A heat sink closes an opening in the back of a sealed inverter housing. Between the two we need a gasket that keeps out rain and dust to IP65 for 15 years without being changed.

Take the sink's mounting face as datum. It has a groove 4 mm wide and 2.3 deep with square sides, whose centre line is a rectangle of 285 × 167 mm with corners of 10 radius. The housing's face over it is machined flat. Ten M4 screws, at most 109 mm apart and all inside the loop, pull the two faces together metal to metal.

The sink runs at up to 83 °C, and a cold start can be at -25 °C. The gasket is laid in by hand with the groove facing up, before the sink is fitted. 60,000 a year.

The faces meet metal to metal, so the groove alone sets the squeeze and I only choose the section. It is 3 mm high in a groove 2.3 deep: 0.7 / 3 = 23 %. If the faces stood 0.1 mm apart between screws, 20 % would be left.

Solid rubber gives way sideways but doesn't shrink, so it needs room. The section is 2.5 wide, or 7.5 mm², in a groove of 4 × 2.3 = 9.2 mm². Pressed to 2.3 high it spreads to about 3.3 mm and still has 0.3 or more on either side. A strip 4 mm wide would need 12 mm² and hold the faces apart.

The material is silicone, which keeps its spring at -25 °C and at 83 °C alike. It is compression moulded as one closed loop, 285 × 167 mm with corners of 10 radius. There is no joint to leak, and it drops into the groove in its final shape.

The part in build123d (millimetres):

```python
"""Sink gasket, not yet pressed. z = 0 is the groove's floor, 2.3 below the sink's mounting face; z points to the housing."""

from build123d import *

SINK_SEAL = (285, 167, 10)
FLAT_SEAL = 2.5
FLAT_SEAL_HIGH = 3


def level(z):
    return Plane.XY.offset(z)


def edges_at(body, z):
    """The edges that lie in a level."""
    return body.edges().filter_by(lambda edge: all(abs((edge @ t).Z - z) < 0.01 for t in (0, 0.5, 1)))


def lofted(rows, at=(0, 0)):
    """A body through rounded rectangles: z, width, height, corner radius."""
    with BuildPart() as body:
        for z, wide, high, corner in rows:
            with BuildSketch(level(z)), Locations(at):
                RectangleRounded(wide, high, corner)
        loft(ruled=len(rows) == 2)
    return body.part


def band(line, z0, wide0, z1, wide1, blend=0):
    """A closed band along a rounded rectangle: a groove, tongue or gasket; its edges at z1 may be blended."""
    wide, high, corner = line
    rows = lambda s: [(z, wide + s * w, high + s * w, corner + s * w / 2) for z, w in ((z0, wide0), (z1, wide1))]
    with BuildPart() as ring:
        add(lofted(rows(1)))
        add(lofted(rows(-1)), mode=Mode.SUBTRACT)
        if blend:
            fillet(edges_at(ring, z1), blend)
    return ring.part


line = SINK_SEAL

with BuildPart() as gasket:
    add(band(line, 0, FLAT_SEAL, FLAT_SEAL_HIGH, FLAT_SEAL))

result = gasket.part
```
